Design the stand that holds a ball screw's thrust bearing and its servo. Datum: the screw's axis, at the face toward the carriage; x runs to the servo, y to the rear.

- Bearing unit: seats at x 12 from the servo's side; spigot 40 x 17 mm, flange 52 mm square, four M5 on a 50 mm circle at 45°. It is 32 mm long and goes in after the stand is bolted down.
- Servo: seats at x 90; pilot 50 mm, four M4 on a 70 mm circle at 45°.
- Coupling between them: 34 mm across, x 42 to 74. It tolerates little offset; bores in line within 0.01 mm.
- Base: 62 mm below the axis; M6 threads at x 30 and 67, y −8 and 24; 4 mm pins, 6 mm high, at (6, 8) and (84, 8).
- A carriage passes in front of y −16.5, up to 31.2 mm below the axis.
- 540 N along the axis; the same from the carriage, 24 to 28 mm above the base.
- 50 a year.

Two separate stands would add their errors at the coupling, so one U carries bearing and servo. It is milled from a 6061-T6 block, opened, and only then bored in line, so that stress released by the opening cannot shift the bores.

Both uprights are 12 mm thick with 60 mm square heads. Below the heads the legs start at y −14, which leaves 2.5 mm to the carriage; the heads clear it by 1.2 mm.

Thrust bends the bearing leg. A heel makes it 23 mm thick up to 28 mm above the base, about seven times as stiff there as 12 mm. It also takes the carriage's push at the stop. Above it, 540 N x 34 mm on 44 x 12 mm gives 17 MPa.

The 66 mm gap lets the bearing unit drop in and slide home. Four 8 mm notches in the pilot bore admit a straight driver to its screws. One pin enters a round hole and the other a slot, both blind.

The model, in FreeCAD:

```python
"""Drive stand. One U carries the fixed unit and the servo. Its two bores are bored in line, within 0.01, as the single disc coupling needs."""

import math
import FreeCAD as App
import Part
from FreeCAD import Vector

CLEARANCE = {2: 2.2, 2.5: 2.7, 3: 3.4, 4: 4.5, 5: 5.5, 6: 6.6}
DOWEL_SLIP = 4.02
LEAD_IN = 0.5
DOWEL_SLOT_L, DOWEL_MOUTH_D, DOWEL_DRILL_D = 5, 5.6, 3.85
BLIND_DOWEL_DEPTH, BLIND_DOWEL_DRILL = 7.5, 8.5
STAND_DROP = 62
STAND_T, CORNER = 12, 5
DRIVE_W, DRIVE_L, DRIVE_FOOT_T = 60, 90, 16.5
LEG_FRONT = -14  # cut back, so that the deck passes underneath
LEG_R = 3.5
HEEL_L, HEEL_H = 23, 28  # under the fixed unit the leg is thicker, against the thrust
DRIVE_SCREWS = [(x, y) for x in (30, 67) for y in (-8, 24)]
FOOT_MIDDLE = (LEG_FRONT + DRIVE_W / 2) / 2
DRIVE_DOWELS = [(x, FOOT_MIDDLE) for x in (STAND_T / 2, DRIVE_L - STAND_T / 2)]
MOTOR_PILOT, MOTOR_CIRCLE = 50, 70  # 60 mm servo flange: pilot 50 H7
DRIVER_WAY_D = 8  # four notches in the pilot bore let a straight driver through to the fixed unit's screws
SPIGOT_D = 40
FLANGE_CIRCLE = 50

X, Z = Vector(1, 0, 0), Vector(0, 0, 1)


def rims(shape, d, at):
    """The round edges of diameter d that lie at this place along the X axis."""
    circles = [e for e in shape.Edges if isinstance(e.Curve, Part.Circle) and abs(2 * e.Curve.Radius - d) < 0.005]
    return [e for e in circles if abs(e.Curve.Center.x - at) < 0.01]


def square_pattern(circle):
    """Four places at 45 degrees on a bolt circle."""
    half = circle / 2 * math.sqrt(0.5)
    return [(half, half), (-half, half), (-half, -half), (half, -half)]


def upright(x, width, bore):
    """A square head round the screw's axis, on a leg that is cut back at the front."""
    half = width / 2
    points = [
        Vector(x, LEG_FRONT, -half - LEG_R),
        Vector(x, LEG_FRONT, -STAND_DROP),
        Vector(x, half, -STAND_DROP),
        Vector(x, half, half - CORNER),
        Vector(x, half - CORNER, half),
        Vector(x, -half + CORNER, half),
        Vector(x, -half, half - CORNER),
        Vector(x, -half, -half),
        Vector(x, LEG_FRONT - LEG_R, -half),
    ]
    bend = LEG_R * (1 - math.sqrt(0.5))
    fillet = Part.Arc(points[-1], Vector(x, LEG_FRONT - bend, -half - bend), points[0]).toShape()
    outline = Part.Wire(Part.makePolygon(points).Edges + [fillet])
    solid = Part.Face(outline).extrude(X * STAND_T)
    return solid.cut(Part.makeCylinder(bore / 2, STAND_T, Vector(x, 0, 0), X))


def leg(length, width, height):
    return Part.makeBox(length, width / 2 - LEG_FRONT, height, Vector(0, LEG_FRONT, -STAND_DROP))


def upright_holes(x, circle, d):
    return [Part.makeCylinder(d / 2, STAND_T, Vector(x, y, z), X) for y, z in square_pattern(circle)]


def dowel_slot(dowels):
    """The slot for a foot's second pin."""
    (x0, y0), (x1, y1) = dowels
    r = DOWEL_SLIP / 2
    h = DOWEL_SLOT_L / 2 - r
    outline = Part.Wire([
        Part.LineSegment(Vector(-h, -r, 0), Vector(h, -r, 0)).toShape(),
        Part.Arc(Vector(h, -r, 0), Vector(h + r, 0, 0), Vector(h, r, 0)).toShape(),
        Part.LineSegment(Vector(h, r, 0), Vector(-h, r, 0)).toShape(),
        Part.Arc(Vector(-h, r, 0), Vector(-h - r, 0, 0), Vector(-h, -r, 0)).toShape(),
    ])
    slot = Part.Face(outline).extrude(Z * BLIND_DOWEL_DEPTH)
    turn = App.Rotation(Z, math.degrees(math.atan2(y1 - y0, x1 - x0)))
    slot.Placement = App.Placement(Vector(x1, y1, -STAND_DROP), turn)
    return slot


def on_sole(points, drop):
    """Places on a foot's underside."""
    return [Vector(x, y, -drop) for x, y in points]


bearing_side = upright(0, DRIVE_W, SPIGOT_D)
motor_side = upright(DRIVE_L - STAND_T, DRIVE_W, MOTOR_PILOT)
foot, heel = leg(DRIVE_L, DRIVE_W, DRIVE_FOOT_T), leg(HEEL_L, DRIVE_W, HEEL_H)
stand = foot.multiFuse([heel, bearing_side, motor_side]).removeSplitter()
stand = stand.makeChamfer(LEAD_IN, rims(stand, SPIGOT_D, 0) + rims(stand, SPIGOT_D, STAND_T) + rims(stand, MOTOR_PILOT, DRIVE_L))

holes = upright_holes(0, FLANGE_CIRCLE, 5)
holes += upright_holes(DRIVE_L - STAND_T, MOTOR_CIRCLE, 4)
holes += upright_holes(DRIVE_L - STAND_T, FLANGE_CIRCLE, DRIVER_WAY_D)
holes += [Part.makeCylinder(CLEARANCE[6] / 2, DRIVE_FOOT_T, p) for p in on_sole(DRIVE_SCREWS, STAND_DROP)]
holes.append(dowel_slot(DRIVE_DOWELS))
holes.append(Part.makeCylinder(DOWEL_SLIP / 2, BLIND_DOWEL_DEPTH, on_sole(DRIVE_DOWELS, STAND_DROP)[0]))
for hole in holes:
    stand = stand.cut(hole)

for p in on_sole(DRIVE_DOWELS, STAND_DROP):
    stand = stand.cut(Part.makeCylinder(DOWEL_DRILL_D / 2, BLIND_DOWEL_DRILL, p))
    stand = stand.cut(Part.makeCone(DOWEL_MOUTH_D / 2, DOWEL_DRILL_D / 2, (DOWEL_MOUTH_D - DOWEL_DRILL_D) / 2, p))

result = stand.removeSplitter()
Part.show(result)
```
